- Sits on the 12 mm shaft of a sprung lever that measures film pull. It takes the spring, ends the swing, and shows the angle to a sensor.
- Datum: shaft axis, angles anticlockwise from above.
- Shaft: it has a 4 mm cross hole at half the plate's height, square to the lever. With the spring's pin at −30°, the lever stands at −80° and the hole at 10°.
- Spring: on an upright 10 mm pin, 42 mm from the axis. The pin moves from −30° to 0°.
- Fixed stops: two 8 mm pins, each 38 mm along the line from axis to spring pin and 14 mm beside it. One stands on the clockwise side at −30°, the other on the far side at 0°.
- Sensor: inductive, 12 mm, at −90°, its face 23.5 mm from the axis. The gap must change steadily by at least 2 mm over the swing.
- Torque to the shaft: at most 18 N m.
- 200 a year.

One plate does all three jobs: a disc for the sensor and an arm for spring and stops. The sensor needs metal, and S235 gives it a strong signal.

The disc has a radius of 19 mm, but its centre lies 5 mm off the shaft, toward the arm. As it turns 30°, the gap on the sensor's axis goes from 2.5 to 5.2 mm. A round disc can be cut and checked more simply than a spiral.

The stops fix the arm's width: 2 x (14 − 4) = 20 mm. The spring pulls with up to 18 / 0.042 = 430 N, which bends the arm with about 13 MPa where it leaves the disc.

The plate is 10 mm thick, so that a 4 mm spring pin can cross it and the shaft. That hole runs at 40° to the arm and stays out of the arc that the sensor reads. The bore is reamed after laser cutting.

The part in CadQuery (millimetres):

```python
"""Dancer cam."""

from math import cos, radians, sin
import cadquery as cq


def polar(r, angle):
    return (r * cos(radians(angle)), r * sin(radians(angle)))


DANCER_ANGLE = -80
DANCER_D = 12
CAM_T = 10
CAM_R = 42
CAM_W = 20
CAM_ANGLE = -30
PEG_D = 10
CAM_PIN_ANGLE = DANCER_ANGLE + 90 - CAM_ANGLE

arm = (
    cq.Workplane("XY")
    .box(CAM_R + 11, CAM_W, CAM_T, centered=(False, True, False))
    .edges("|Z and >X")
    .fillet(5)
)

# spring pin
pin = (
    cq.Workplane(
        cq.Plane(
            origin=(*polar(-26, CAM_PIN_ANGLE), CAM_T / 2),
            xDir=(0, 0, 1),
            normal=(*polar(1, CAM_PIN_ANGLE), 0),
        )
    )
    .circle(4 / 2)
    .extrude(2 * 26)
)

cam = (
    cq.Workplane("XY")
    .center(5, 0)
    .circle(19)  # eccentric: the sensor reads its distance
    .extrude(CAM_T)
    .union(arm)
    .faces(">Z")
    .workplane(origin=(0, 0, 0))
    .hole(DANCER_D)
    .pushPoints([(CAM_R, 0)])
    .hole(PEG_D + 0.3)
    .cut(pin)
)

result = cam
```
